On a patrol robot, the leads of each rear wheel's motor and brake hang in a free loop from the moving suspension to the frame, and this part grips their frame end. It stands on a 30 mm wide rail of the steel frame. Measured from the rail's centreline and top face, the brake lead (4 mm) must pass 55 mm out and 100 mm up, and the motor lead (9 mm) 77.5 mm out at the same height, both running along the rail's direction. Each lead is held in a split grommet and carries a plug 15.5 mm across, which has to pass first. A snagged lead may pull with 30 N. It works in road spray; we need 120 a year.

The leads cross at right angles to the part, so a flat plate standing across the rail does the job: 3 mm S235, laser cut, welded by its 20 mm foot and powder coated with the frame. Two 18 mm holes let the 15.5 mm plugs through, and the split grommets close round the leads afterwards. Between the holes 4.5 mm of steel remains, and 6 mm outside them.

The plate leans outward from the foot to a head 30 mm high. A 30 N pull 100 mm above the weld bends the foot with 3,000 Nmm. Its section modulus is 20 x 3² / 6 = 30 mm³, which gives 100 MPa. The offset of the motor lead adds some twist, still well under the yield of 235 MPa. The outer corners have 8 mm radii. The plate has no bend, so the same piece turned round serves the other side.

The part in build123d (millimetres):

```python
"""Cable stay. Holds the frame's end of a motor's and a brake's loop.
x is measured from the robot's middle and z from the ground: the rail's centreline lies at x = 40 and its top face at z = 145."""

from build123d import *

AHEAD = (0, -1, 0)
PLUG_PORT_D = 18
TUBE = 30
PLATE_T = 3
FLOOR_Z = 115
KEEL_X = 40
CONTROLLER_X = 100
CONTROLLER = (140, 80, 42, 12, AHEAD, 4)
STAY_Z = 245
STAY_MOTOR_X = CONTROLLER_X + CONTROLLER[0] / 8
STAY_BRAKE_X = 95
CUT = Mode.SUBTRACT


def outline(points):
    """A closed outline through (u, v) or (u, v, corner radius)."""
    if sum(a[0] * b[1] - b[0] * a[1] for a, b in zip(points, [*points[1:], points[0]])) < 0:
        points = points[::-1]
    with BuildSketch(mode=Mode.PRIVATE) as sketch:
        Polygon(*(p[:2] for p in points), align=None)
        for u, v, radius in (p for p in points if len(p) == 3 and p[2]):
            fillet(sketch.vertices().sort_by_distance((u, v, 0))[0], radius)
    return sketch.sketch


def discs(d, points=((0, 0),)):
    with BuildSketch(mode=Mode.PRIVATE) as sketch:
        with Locations(*points):
            Circle(d / 2)
    return sketch.sketch


def pad(axis, start, end, sketch, mode=Mode.ADD):
    """Extrudes a sketch along an axis: for X it is drawn in (y, z), for Y in (x, z), for Z in (x, y)."""
    plane, way = {"X": (Plane.YZ.offset(start), (1, 0, 0)), "Y": (Plane.XZ.offset(-start), (0, 1, 0)), "Z": (Plane.XY.offset(start), (0, 0, 1))}[axis]
    extrude(plane * sketch, amount=end - start, dir=way, mode=mode)


def holes(axis, start, end, d, points=((0, 0),)):
    pad(axis, start, end, discs(d, points), CUT)


foot, tip = FLOOR_Z + TUBE, STAY_MOTOR_X + 15
shape = [(KEEL_X - 10, foot), (KEEL_X + 10, foot), (STAY_BRAKE_X + 3, STAY_Z - 15, 8), (tip, STAY_Z - 15, 8), (tip, STAY_Z + 15, 8), (STAY_BRAKE_X - 10, STAY_Z + 15, 8)]
with BuildPart() as part:
    pad("Y", -PLATE_T / 2, PLATE_T / 2, outline(shape))
    holes("Y", -PLATE_T, PLATE_T, PLUG_PORT_D, [(STAY_MOTOR_X, STAY_Z), (STAY_BRAKE_X, STAY_Z)])

result = part.part
```
